An idler gear in a robot's wrist turns on a fixed pin that stands in the floor of an aluminium gear case. Design the pin; heights count from that floor.

- The floor has a reamed hole of 11.98 mm, 16 deep.
- The gear's ball bearing, 12 × 28 × 8, sits from 10 to 18, and its inner ring must not creep or lift.
- The gear's middle is at 14. Its two mates push the same way, with about 1 kN together at peak, and the push reverses with the drive.
- The case's cover closes at 22.
- The pin stands in grease and isn't meant to be serviced.
- One per robot, 400 robots a year.

The pin is a short cantilever. At the floor 1,000 N × 14 mm bends its 12 mm section with 14,000 ÷ 170 = 83 MPa, in both directions. Toughened 42CrMo4 takes that with ease and keeps its ground seats. It is turned from bar, with both ends ground.

The lower end is 12.01 mm, 0.03 over the hole, and goes 14 deep, so it stops short of the hole's floor. A collar of 16 mm rests on the case and sets the height. It is 10 high because the bearing starts there, and its rim supports the inner ring only.

Above it the seat is again 12.01 mm, a light press for the inner ring. A circlip groove at 18 holds the ring down. The pin ends at 20.5, 1.5 mm under the cover's joint.

CAD program (FreeCAD, mm):

```python
"""Idler stud."""

import FreeCAD as App
import Part
from FreeCAD import Vector

CLIP_12 = (11.5, 1, 2.1, 3.3)
PRESS = 0.01  # on a shaft (k5), or off a bearing's seat (N7)
LEAD = 0.3  # lead-in chamfers

seat = (12 + PRESS) / 2
collar = 16 / 2
groove = CLIP_12[0] / 2

# Half section (radius, height), from the bottom up
outside = [
    (0, -14),
    (seat - LEAD, -14),
    (seat, -14 + LEAD),
    (seat, 0),
    (collar - LEAD, 0),
    (collar, LEAD),
    (collar, 10 - LEAD),
    (collar - LEAD, 10),
    (seat, 10),
    (seat, 18),
    (groove, 18),
    (groove, 19.1),
    (seat, 19.1),
    (seat, 20.5 - LEAD),
    (seat - LEAD, 20.5),
    (0, 20.5),
]

points = [Vector(r, 0, z) for r, z in outside]
profile = Part.Face(Part.makePolygon(points + points[:1]))
result = profile.revolve(Vector(0, 0, 0), Vector(0, 0, 1), 360)
Part.show(result)
```
